The base tank of an outdoor generator set has an open bay at one end, where the site's cables rise from the pad. This part closes the outer end of that bay.

- Two upright steel webs, 4 mm thick, stand 1,102 mm apart. They reach from the pad to a height of 930 mm, where the skid begins.
- The part ties the webs together. Behind it the bay has neither floor nor deck for 880 mm.
- Its outer face lies 15 mm inside the tank's end. Conduits rise from 80 mm inside that end and must stay clear.
- A round conduit hub, 80 mm in diameter and 65 mm long, passes through it squarely, on the centre line and 462 mm above the pad. 25 mm of the hub stands outside.
- No fuel and no test pressure reach it.
- It stands in rain and on wet concrete.
- 300 are needed a year.

This wall holds back no fuel, so it needs no ribs or folded edges. It has to close an opening and keep two webs at their distance, and a flat plate does both.

I cut it by laser from 4 mm S235, the thickness of the webs, so the seams to them join equal sections. The plate is 1,102 mm wide and 930 mm high. Both upright edges meet the webs and are welded there. It weighs 1.10 × 0.93 × 4 × 7.85 = 32 kg.

The one hole is 80.2 mm across, centred 462 mm above the lower edge. That leaves 0.1 mm round the 80 mm hub, so the hole places the hub for welding.

Paint goes on after welding, because heat would burn it off beside the seams and the lower edge stands in the wet.

The model, in FreeCAD:

```python
"""Tank end wall, drawn lying flat: x runs across from the centre line, y up from the pad, z inward from the outer face."""

import FreeCAD as App
import Part
from FreeCAD import Vector

HALF = 635  # half the width of tank, skid and housing
TANK_TOP = 930
TANK_T = 4
TANK_FLANGE = 84
BASIN_HALF = HALF - TANK_FLANGE
END_PORT_Z = 462
PORT_OUTSIDE = 80

wall = Part.makeBox(2 * BASIN_HALF, TANK_TOP, TANK_T, Vector(-BASIN_HALF, 0, 0))
hole = Part.makeCylinder((PORT_OUTSIDE + 0.2) / 2, TANK_T + 2, Vector(0, END_PORT_Z, -1))

result = wall.cut(hole)
Part.show(result)
```
